Behind the upper front of a cleaning robot's bumper sits a receiver for the charging dock's infrared beam. This pane closes the bumper there. Heights are from the floor, radii from the robot's centre.

- It must pass infrared and hide what lies behind.
- The bumper's opening spans 64° each side of the nose at z 76, from z 58 up, open at the top. Its ends lean in by 1° toward the foot, so that at z 58 it is 0.3 mm narrower on each side. Its edge at z 58 has an outer radius of 164.8 mm and an inner radius of 162.4 mm.
- The body behind has a radius of 154.7 mm, and the bumper moves back 3 mm.
- A fixed panel starts at z 76.4, above the moving bumper.
- A second sensor, 18 mm wide, at z 70 to 73.5 and 54° to the right of the nose, sends and receives its own light. Nothing may reflect it back.
- Furniture hits the pane directly: 0.22 J, many times a day.
- One per robot, 30,000 a year.

The pane takes the same knocks as the bumper, which rules out brittle clear plastics such as acrylic. I use polycarbonate in a dark tint that passes infrared, injection moulded.

It is a curved band from z 58 to 76, flush with the bumper's face and 3.2 to 3.7 mm thick. Below it a lap, 2.8 mm high and 1.25 mm thick, reaches down behind the bumper's edge. The lap gives the glue its area. A knock from the front pulls the lap away from that edge, so the glue carries it and must be tested. The ends stop 0.25°, or 0.72 mm, short of the 64° on each side. At z 58, where the opening is 0.3 mm narrower on each side, that leaves a gap of 0.4 mm. With 0.15° it would be only 0.1 mm, too little for two mouldings some 360 mm long round the curve, and the pane could jam before it seats. At z 76 the gap is 0.9 mm, as the pane's ends lean in toward the top to leave the mould.

In front of the second sensor even a clear pane would return some of its light and look like a wall. There I leave a notch, 26 mm wide and open at the top, from z 68.5 up. The band below it stays whole.

The model, in OpenSCAD:

```openscad
// Bumper window. The band that lets the dock's beams through, with a lap behind the bumper's edge. The wall sensor looks out through a gap, where no pane returns its light.

$fn = 720;

DRAFT = 1.0;
DEEP_DRAFT = 0.6;
ROOF_TOP = 76.4;
FRONT_R = 154.5;

BUMPER_R = 165;
BUMPER_T = 2.8;
BUMPER_TOP = ROOF_TOP - 0.4;
BAND_Z = 58;
BAND_ANGLE = 64;
WALL_SENSOR_ANGLE = -54;
WALL_SENSOR_GAP = [26, 68.5];  // width, foot

lap = BUMPER_R - BUMPER_T + 0.2;
eps = 0.1;

// Everything inward of the band's end at +x, widest at BAND_Z and narrowing up and down.
module end_side(half_angle, reach = 400) {
    foot = BAND_Z - 3;
    top = BUMPER_TOP + eps;
    rotate([0, 0, 90 - half_angle])
        rotate([90, 0, 90])
            linear_extrude(2 * reach, center = true)
                polygon([
                    [(BAND_Z - foot) * tan(DEEP_DRAFT), foot],
                    [reach, foot],
                    [reach, top],
                    [(top - BAND_Z) * tan(DEEP_DRAFT), top],
                    [0, BAND_Z]
                ]);
}

// The wall sensor's gap, narrowing toward its foot.
module sensor_gap() {
    half = WALL_SENSOR_GAP[0] / 2;
    foot = WALL_SENSOR_GAP[1];
    top = BUMPER_TOP + eps;
    half_foot = half - (BUMPER_TOP - foot) * tan(DRAFT);
    half_top = half + eps * tan(DRAFT);
    rotate([0, 0, WALL_SENSOR_ANGLE])
        translate([0, 200, 0])
            rotate([90, 0, 0])
                linear_extrude(200 - FRONT_R)
                    polygon([
                        [-half_foot, foot],
                        [half_foot, foot],
                        [half_top, top],
                        [-half_top, top]
                    ]);
}

difference() {
    intersection() {
        rotate_extrude()
            polygon([
                [BUMPER_R - 0.25, BAND_Z],
                [BUMPER_R - 0.45, BUMPER_TOP],
                [lap - 1, BUMPER_TOP],
                [lap - 1.3, BAND_Z],
                [lap - 1.3, BAND_Z - 2.8],
                [lap - 0.05, BAND_Z - 2.8],
                [lap - 0.05, BAND_Z]
            ]);
        // clears the opening's ends, which lean in toward the foot
        end_side(BAND_ANGLE - 0.25);
        mirror([1, 0, 0]) end_side(BAND_ANGLE - 0.25);
    }
    sensor_gap();
}
```
